In a robot's turning head, this bracket holds the pan servo and secures the head on its bearing. On the pan axis, x rearward and z up, the bearing's outer ring (26 mm) rests on a lip of the floor in a 26 mm seat and ends at z = 8.6, where the bore widens to 26.3 mm; the floor round it ends at 12.35, with pilots for 1.7 mm screws at x = ±10.8, y = ±11.2. The fixed neck ends at z = 10.7, but for a front fork 9 mm wide, of radius 8.45, up to 13.0; the head must stop against it at 90 degrees each way. A snap ring round the neck, 19.9 mm across, reaches up to z = 9.8. The servo hangs output down on the axis: its case, 22.8 x 12.2, is centred at x = -5.3, and its ears rest at z = 22.3 with holes at x = -19.2 and 8.6. Its gear cover, 11.6 mm across with a lobe to x = -9.4, reaches down to z = 14.0, and its horn, with an arm 4.4 mm wide and 7.6 mm long, to z = 9.8; both go in with it from above. A 2.8 mm lead sleeve leaves rearward at z = 13.1, over a saddle in the floor 2.6 mm in diameter, and needs holding. Loads are 100 N down on the head, 50 N rearward on its face at z = 36, and 0.2 N m from the servo; 300 a year.

A lean on the head pulls the floor down, and this bracket has to stop it on the bearing. A skirt reaches to z = 8.6 and bears on the outer ring. Its foot is 1.1 mm thick on a diameter of 25.9, so 100 N presses it with about 1.2 MPa, and the four screws see 25 N each. A push on the face asks more of the rear two: 50 N, 30.9 mm above the bearing's middle, tips the head with 1.55 N m. Over the 23.2 mm from the front of the floor's lip, which bears up on the ring, to the rear screws that makes 67 N, or about 33 N a screw, even without the bore's grip on the ring. On 3.3 mm of thread in the floor this is under 2 MPa, which PLA bears. The flange stands 0.15 mm clear of the floor, so that the screws clamp the ring.

It is printed solid in PLA, since pocket, skirt and tunnel in one piece would be costly to mill. It stands on the servo's seat with the skirt up, in thin layers that give the skirt its true height. The flange then juts out 4.9 mm a side and the nose 3.4 mm, so both are printed on supports, and the screw heads' seats are cleaned afterwards.

The servo's pocket has 0.25 mm of play a side. Underneath, a round recess lets the neck's fork pass, and its straight end at x = 4.5 meets the fork at 90 degrees each way. A nose at the rear squeezes the lead sleeve by 0.2 mm.

The part in FreeCAD (millimetres):

```python
"""Servo bracket."""

import math

import FreeCAD as App
import Part
from FreeCAD import Vector

NECK_Z = 75.5  # origin of the neck collar: the body's top face
HEAD_Z = 80  # origin of the head's pieces, on the pan axis
SMALL_PILOT = 1.4
SMALL_CLEAR = 2
SMALL_L = 6
PLAY = 0.2  # between printed pieces
EDGE = 0.3  # broken edges and lead-ins
CUP_RIM = 15.2
PAN_W = 7
PAN_Z = 6.1
PAN_LAND_D = 16.9
SNAP_GROOVE_W = 1.3
NECK_TOP = 17.5
FORK_HALF = 4.5
HORN_Z = 14.3
FLOOR_REAR_X = 14.8
HOUSING_HALF = 13
BRACKET_Z, BRACKET_T, BRACKET_SCREW_X, BRACKET_SCREW_Y = 12.5, 2.5, 10.8, 11.2  # its skirt bears on the bearing, so it stands just clear of the housing
BRACKET_HALF, NOSE_HALF, NOSE_T = 13.2, 4.6, 4
SKIRT_D, SKIRT_FOOT, SKIRT_ROOT, FRAME_HALF, FRAME_END = 25.9, 1.1, 2.8, 8.3, 2.8
KEYHOLE_D, KEYHOLE_HALF, KEYHOLE_X, FORK_GAP = 13, 3.3, -10, 0.4  # ways in the bracket for the servo's gear cover and for the fork
HOSE_D = 2.8
HOSE_SQUEEZE = 0.2
HOSE_Z = 13.1
HOSE_END_X = 15.5
SERVO_L = 22.8
SERVO_W = 12.2
SERVO_AXIS = 6.1
SERVO_UP = 6.8
EAR_T = 2.5
EAR_PITCH = 27.8
GEAR_COVER_H = 4
SPLINE_H = 3
HORN_FLOOR = 1.2
SERVO_MID_X = SERVO_AXIS - SERVO_L / 2
EAR_X = (SERVO_MID_X - EAR_PITCH / 2, SERVO_MID_X + EAR_PITCH / 2)
SPLINE_TOP = SERVO_UP + GEAR_COVER_H + SPLINE_H
EAR_Z = NECK_Z - HEAD_Z + HORN_Z + HORN_FLOOR + SPLINE_TOP
BRACKET_TOP = EAR_Z - EAR_T
PAN_SEAT = NECK_Z - HEAD_Z + PAN_Z
X = Vector(1, 0, 0)
Z = Vector(0, 0, 1)
SIDES = (-1, 1)


def block(xs, ys, zs):
    """A box between its limits."""
    return Part.makeBox(xs[1] - xs[0], ys[1] - ys[0], zs[1] - zs[0], Vector(xs[0], ys[0], zs[0]))


def rounded_block(xs, ys, zs, radius):
    """A box between its limits, with rounded upright edges."""
    box = block(xs, ys, zs)
    return box.makeFillet(radius, [e for e in box.Edges if e.BoundBox.ZLength > 1])


def arched(start, middle, end, *corners):
    """A face bounded by an arc, and by straight lines from its end through the corners to its start."""
    arc = Part.Arc(start, middle, end).toShape()
    lines = Part.makePolygon([end, *corners, start])
    return Part.Face(Part.Wire([arc] + lines.Edges))


def turned(points):
    """Revolves a section of (radius, z) points about Z."""
    section = [Vector(r, 0, z) for r, z in points]
    return Part.Face(Part.makePolygon(section + section[:1])).revolve(Vector(0, 0, 0), Z, 360)


BRACKET_SCREWS = [(way * BRACKET_SCREW_X, side * BRACKET_SCREW_Y) for way in SIDES for side in SIDES]

foot, outside, inside = PAN_SEAT + PAN_W, SKIRT_D / 2, SKIRT_D / 2 - SKIRT_FOOT
rim, fork_top = (NECK_Z - HEAD_Z + z + FORK_GAP for z in (CUP_RIM, NECK_TOP))

# the skirt clamps the pan bearing's outer ring, and hands it the head's weight
skirt = turned([(0, BRACKET_Z), (outside, BRACKET_Z), (outside, foot), (inside, foot), (inside, foot + SNAP_GROOVE_W), (outside - SKIRT_ROOT, rim), (0, rim)])

plate_half = HOUSING_HALF - PLAY
plate = rounded_block((-plate_half, plate_half), (-BRACKET_HALF, BRACKET_HALF), (BRACKET_Z, BRACKET_Z + BRACKET_T), 2)
plate = plate.fuse(Part.makeCylinder(BRACKET_HALF - 0.1, BRACKET_T, Vector(0, 0, BRACKET_Z)))
for x, y in BRACKET_SCREWS:
    plate = plate.cut(Part.makeCylinder(SMALL_CLEAR / 2, BRACKET_T + 2, Vector(x, y, BRACKET_Z - 1)))

nose = block((0, FLOOR_REAR_X), (-NOSE_HALF, NOSE_HALF), (BRACKET_Z, BRACKET_Z + NOSE_T))

frame = rounded_block((EAR_X[0] - FRAME_END, EAR_X[1] + FRAME_END), (-FRAME_HALF, FRAME_HALF), (BRACKET_Z, BRACKET_TOP), 2)

bracket = skirt.fuse(plate).fuse(nose).fuse(frame).removeSplitter()

# the neck's fork runs in this recess, and meets its straight end at 90 degrees each way, before the horn can reach the leads
recess_r = PAN_LAND_D / 2 + FORK_GAP
recess_y = math.sqrt(recess_r**2 - FORK_HALF**2)
recess = arched(Vector(FORK_HALF, recess_y, rim), Vector(-recess_r, 0, rim), Vector(FORK_HALF, -recess_y, rim))
bracket = bracket.cut(recess.extrude(Z * (fork_top - rim)))

# ways for the servo's case, its gear cover and its horn
case_l, case_w = SERVO_L + 0.5, SERVO_W + 0.5
bracket = bracket.cut(Part.makeBox(case_l, case_w, BRACKET_TOP, Vector(SERVO_MID_X - case_l / 2, -case_w / 2, BRACKET_Z + BRACKET_T)))
keyhole_r = KEYHOLE_D / 2
neck_x = -math.sqrt(keyhole_r**2 - KEYHOLE_HALF**2)
keyhole = arched(
    Vector(neck_x, -KEYHOLE_HALF, rim),
    Vector(keyhole_r, 0, rim),
    Vector(neck_x, KEYHOLE_HALF, rim),
    Vector(KEYHOLE_X, KEYHOLE_HALF, rim),
    Vector(KEYHOLE_X, -KEYHOLE_HALF, rim),
)
bracket = bracket.cut(keyhole.extrude(Z * (BRACKET_Z + BRACKET_T - rim)))

# a tunnel for the leads' sleeve, which the nose squeezes onto the floor's saddle
for width, end in ((HOSE_D - HOSE_SQUEEZE, HOSE_END_X), (HOSE_D + 2 * EDGE, outside)):
    tunnel = arched(
        Vector(0, -width / 2, HOSE_Z),
        Vector(0, 0, HOSE_Z + width / 2),
        Vector(0, width / 2, HOSE_Z),
        Vector(0, width / 2, foot),
        Vector(0, -width / 2, foot),
    )
    bracket = bracket.cut(tunnel.extrude(X * end))

for x in EAR_X:
    bracket = bracket.cut(Part.makeCylinder(SMALL_PILOT / 2, SMALL_L - EAR_T + 0.8, Vector(x, 0, BRACKET_TOP), -Z))

result = bracket.removeSplitter()
Part.show(result)
```
